This rib caps the root of a drone's removable starboard wing. It holds the spar ends, connector and lock.

Datum: x out from the centre line, y aft of the leading edge, z above the belly.

- Joint face x = 99; the wing's foam starts at x = 111, with recesses behind lock and connector. Section: chord 262, 31 thick, flat below at z = 110.
- Front (y 47, z 121): 14 mm joiner, ground to 13.9, inside a 16 mm spar starting at x 107. Rear (y 171, z 120): 12 mm, ground to 11.7, and 14 mm; spacing scatters 0.6 mm.
- A nylon M4 screw from above, at x 104, bears on each joiner.
- Connector: flange 53 x 12.5 mm, front face at x 106.7, centred y 133, z 123, screws 47 mm apart, fitted from the joint face.
- Lock: a 6 mm pin enters at y 89, z 128. A sprung slider 4 mm thick and 14 mm wide catches it at x 115 to 119, moves 2.2 mm and is pressed from above. Its spring below is 3.6 mm wide and 8 mm long as fitted, from z 114.5. A cover 28 mm wide shuts the lock outboard, on two 2.2 mm tapping screws 21 mm apart. Pull: 32 N.

300 a year.

Holes from three directions, a slide and a connector seat in one piece would need a costly mould with several slides. At 300 a year nylon powder printing makes it without a tool, and PA12 is tough enough for the 32 N lock pull.

The rib is 12 mm deep and carries the wing's section to the joint. Each spar seats 4 mm deep, with a smaller bore ahead for the joiner, chamfered 0.7 mm (0.4 mm at the ends of the rear one) to guide it in. The front bores are round. The rear ones are slots 0.6 mm longer, so the spacing can scatter without binding.

Holes for the nylon screws and their threaded inserts sit above the joiners. The connector's flange lies in a recess on two screw posts, reachable from the joint face.

Behind the rib a housing 28 mm wide guides the slider in a recess 4.5 mm deep, open outboard for fitting and at the top for its button, with a seat for the spring beneath. Three pockets from the foam side save weight and leave a 1.5 mm face.

The part in CadQuery (millimetres):

```python
"""Starboard wing rib. Here x points to port: the rib is drawn for the port side, then mirrored to negative x."""

import cadquery as cq

FLAT_FOIL = [(0, 30, 30), (1, 45, 17), (4, 63.5, 7.5), (9, 79.5, 2), (16, 92.5, 0), (25, 99.3, 0), (36, 99, 0), (49, 91, 0), (64, 72.3, 0), (81, 42.7, 0), (100, 0, 0)]
BLUNT = 3  # thickness of the trailing edge
WING_Z, CHORD, WING_T = 110, 262, 31
ROOT_X = 99
PANEL_X = 111
PANEL_T = 3
SPARS = [(47, 16, 14), (171, 14, 12)]
SPAR_FROM = 107
SLIDE = 0.1
REAR_FLOAT, JOINER_PLAYS = 0.6, (SLIDE, 0.3)
ROOT_SCREW_X, ROOT_SCREW_LS = 104, (12, 8)
PLUG_Y = 133
WIRE_Z = 123
PLUG_SCREWS, PLUG_FLANGE, PLUG_BODY = 47, (53, 12.5, 1), (41.3, 10.7, 7)  # D-sub shell size B, IEC 60807-3
PLUG_GAP = 6.7
SOCKET_X = ROOT_X + PLUG_FLANGE[2]
PLUG_X = SOCKET_X + PLUG_GAP
LOCK_Y, LOCK_X, LOCK_T, LOCK_TOP = 89, 115, 4, 138
LOCK_Z = 128
LOCK_PIN_D = 6
LOCK_TRAVEL = 2.2
LOCK_SCREWS = 10.5
SPRING_D = 3.6
SPRING_L = 8
SPRING_Z = 114.5
INSERT_M4 = 5
INSERT_L = 6
TAP_PILOT = 1.8


def across(x, y=0, z=0):
    """A workplane across X."""
    return cq.Workplane("YZ", origin=(x, y, z))


def block(xs, ys, zs):
    """A box between limits."""
    (x0, x1), (y0, y1), (z0, z1) = xs, ys, zs
    return cq.Workplane(origin=(x0, y0, z0)).box(x1 - x0, y1 - y0, z1 - z0, centered=False)


def about(middle, size):
    return middle - size / 2, middle + size / 2


def row_at(rows, x):
    """The row at x, on curves that pass through the given rows and never overshoot them."""
    rates = [[(v - u) / (b[0] - a[0]) for u, v in zip(a, b)] for a, b in zip(rows, rows[1:])]
    slopes = [rates[0], *([2 * p * q / (p + q) if p * q > 0 else 0 for p, q in zip(a, b)] for a, b in zip(rates, rates[1:])), rates[-1]]
    k = max([0] + [i for i, row in enumerate(rows[:-1]) if row[0] <= x])
    h = rows[k + 1][0] - rows[k][0]
    t = (x - rows[k][0]) / h
    return [(1 + 2 * t) * (1 - t) ** 2 * a + t * (1 - t) ** 2 * h * p + t * t * (3 - 2 * t) * b + t * t * (t - 1) * h * q
            for a, b, p, q in zip(rows[k], rows[k + 1], slopes[k], slopes[k + 1])]


def wing_top(y):
    """Height of the wing's upper face."""
    u = y / CHORD
    return WING_Z + WING_T * row_at(FLAT_FOIL, 100 * u)[1] / 100 + BLUNT * u * u


def spar_z(tube):
    return WING_Z + PANEL_T + tube / 2


def root_section(x):
    """An aerofoil across X with a blunt trailing edge."""
    upper = [(CHORD * u / 100, WING_Z + WING_T * top / 100 + BLUNT * (u / 100) ** 2) for u, top, _ in FLAT_FOIL]
    lower = [(CHORD * u / 100, WING_Z + WING_T * bottom / 100) for u, _, bottom in FLAT_FOIL]
    steps = list(range(len(FLAT_FOIL)))
    return (
        across(x)
        .spline(upper, parameters=steps)
        .lineTo(*lower[-1])
        .spline(lower[-2::-1], parameters=steps, includeCurrent=True)
        .close()
    )


def tube_seat(xs, y, z, d):
    """A hole along X for the main tube; for the rear one a slot, which takes up the scatter of their distance."""
    seat = across(xs[0], y, z)
    seat = seat.circle(d / 2) if y == SPARS[0][0] else seat.slot2D(d + REAR_FLOAT, d)
    return seat.extrude(xs[1] - xs[0])


ROOT_SCREW_ZS = [spar_z(d) + (joiner - play) / 2 + length for (_, d, joiner), play, length in zip(SPARS, JOINER_PLAYS, ROOT_SCREW_LS)]


def make_port_wing_rib():
    """Caps the wing panel; holds the spars' ends, the two root screws, the plug and the lock."""
    lock_face, floor = LOCK_X + LOCK_T + 0.3, SPRING_Z + SPRING_L - LOCK_TRAVEL
    slot = (LOCK_X - 0.2, lock_face)
    rib = root_section(ROOT_X).extrude(PANEL_X - ROOT_X)

    for y0, y1 in ((15, 35), (59, 80), (180, 235)):  # pockets
        roof = [(y, wing_top(y) - 2) for y in (y1, (y0 + y1) / 2, y0)]
        corners = [(y0, WING_Z + PANEL_T), (y1, WING_Z + PANEL_T), *roof]
        rib = rib.cut(across(ROOT_X + 1.5).polyline(corners).close().extrude(PANEL_X - ROOT_X - 1.5))

    for (y, tube, joiner), head in zip(SPARS, ROOT_SCREW_ZS):
        z, seat = spar_z(tube), head - 0.6
        lead_in = cq.Solid.makeCone(joiner / 2 + 0.8, joiner / 2, 0.8, cq.Vector(ROOT_X, y, z), cq.Vector(1, 0, 0))
        screw_hole = cq.Workplane(origin=(ROOT_SCREW_X, y, z)).circle(4.4 / 2).extrude(seat - z)
        insert_hole = cq.Workplane(origin=(ROOT_SCREW_X, y, seat - INSERT_L)).circle(INSERT_M4 / 2).extrude(INSERT_L)
        head_hole = cq.Workplane(origin=(ROOT_SCREW_X, y, seat)).circle(8.2 / 2).extrude(5)
        rib = (
            rib.cut(tube_seat((ROOT_X, PANEL_X), y, z, joiner + 2 * SLIDE))
            .cut(cq.Workplane(obj=lead_in))
            .cut(tube_seat((SPAR_FROM, PANEL_X), y, z, tube + SLIDE))
            .cut(screw_hole)
            .cut(insert_hole)
            .cut(head_hole)
        )

    # Screw posts and window of a D-sub half, which is fitted and changed from the joint face
    seat, back = PLUG_X + PLUG_FLANGE[2], PANEL_X + 4
    posts = across(seat, PLUG_Y, WIRE_Z).pushPoints([(-PLUG_SCREWS / 2, 0), (PLUG_SCREWS / 2, 0)])
    rib = (
        rib.cut(block((ROOT_X, seat), about(PLUG_Y, PLUG_FLANGE[0] + 1), about(WIRE_Z, PLUG_FLANGE[1] + 1)))
        .union(posts.circle(7 / 2).extrude(back - seat, combine=False))
        .cut(posts.circle(TAP_PILOT / 2).extrude(back - seat, combine=False))
        .cut(block((seat, back), about(PLUG_Y, PLUG_BODY[0] + 0.7), about(WIRE_Z, PLUG_BODY[1] + 0.7)))
    )

    # lock housing
    lock_screws = (
        across(PANEL_X + 1, LOCK_Y, LOCK_Z)
        .pushPoints([(-LOCK_SCREWS, 0), (LOCK_SCREWS, 0)])
        .circle(TAP_PILOT / 2)
        .extrude(lock_face - PANEL_X - 1)
    )
    return (
        rib.union(block((PANEL_X, lock_face), about(LOCK_Y, 28), (WING_Z + PANEL_T, LOCK_TOP)))
        .cut(block(slot, about(LOCK_Y, 14.5), (floor, LOCK_TOP - 1.8)))
        .cut(block(slot, about(LOCK_Y, 8.5), (floor, LOCK_TOP)))
        .cut(block(slot, about(LOCK_Y, SPRING_D + 0.6), (SPRING_Z, floor)))
        .cut(across(ROOT_X, LOCK_Y, LOCK_Z).circle((LOCK_PIN_D + 0.6) / 2).extrude(lock_face - ROOT_X))
        .cut(lock_screws)
    )


port_piece = make_port_wing_rib()

result = port_piece.mirror("YZ")
```
